A folding propeller's two blades swing on posts that stand up from its hub, and this piece ties the tops of the posts together so that they don't splay. The posts are 10 mm in diameter, 60 mm apart, 13.2 mm high from the hub's face and threaded M5 down their middles, while the blades with their washers need exactly 11.7 mm between that face and this piece. At full speed each blade pulls outward with 1.6 kN at half height, half of which comes to the top; the whole spins at up to 3,850 rpm in rain and dust, must balance, and 300 are needed a year. With this piece on, the hub is fastened to the motor from above by four M3 screws with 5.5 mm heads, 7.5 mm from the middle along the line through the posts and 13.5 mm to either side of it. The 8 mm hole down the hub's middle goes on through this piece.

Half of each blade's pull, 0.8 kN, runs through this piece as plain tension from post to post. That suits a flat strap, milled from 7075, 4 mm thick and symmetrical about the shaft for balance.

The posts stand 1.5 mm higher than the blades need. I give the underside two 10.05 mm pockets, 1.5 mm deep. The cap then seats hard on the posts, its pockets hold them sideways, and the blades' gap stays at 11.7 mm however tight the M5 screws are. Above each pocket 2.5 mm of metal remains under the screw head.

The ends are 24 mm round, to cover the washers. Between them the strap narrows to 16 mm through fillets of 12 mm, which leaves 2.75 mm between its edge and the heads of the hub's screws. At the 8 mm centre hole about 31 mm² is left, so the stress is 800 / 31 = 26 MPa. The upper outline has a 1 mm chamfer.

CAD program (CadQuery, mm):

```python
"""Propeller cap. z = 0 is its underside, 11.7 mm above the hub's face."""

import cadquery as cq

SEAT = 0.05
PIVOT_R = 30
PIVOT_D = 10
HUB_T = 4
ROOT_D = 24
POST_SEAT = 1.5
HUB_HOLE = 8
PIVOT_HOLE = 5.3
CAP_CHAMFER = 1

PIVOTS = [(PIVOT_R, 0), (-PIVOT_R, 0)]

cap = (
    cq.Workplane("XY")
    .rect(2 * PIVOT_R, 16)
    .extrude(HUB_T)
    .union(cq.Workplane("XY").pushPoints(PIVOTS).circle(ROOT_D / 2).extrude(HUB_T))
    .edges("|Z")
    .filter(lambda e: abs(abs(e.Center().y) - 8) < 0.01)
    .fillet(12)
    .faces(">Z")
    .edges()
    .chamfer(CAP_CHAMFER)
)
cap = (
    cap.faces("<Z")
    .workplane(origin=(0, 0, 0))
    .pushPoints(PIVOTS)
    .cboreHole(PIVOT_HOLE, PIVOT_D + SEAT, POST_SEAT)
    .faces("<Z")
    .workplane(origin=(0, 0, 0))
    .hole(HUB_HOLE)
)

result = cap
```
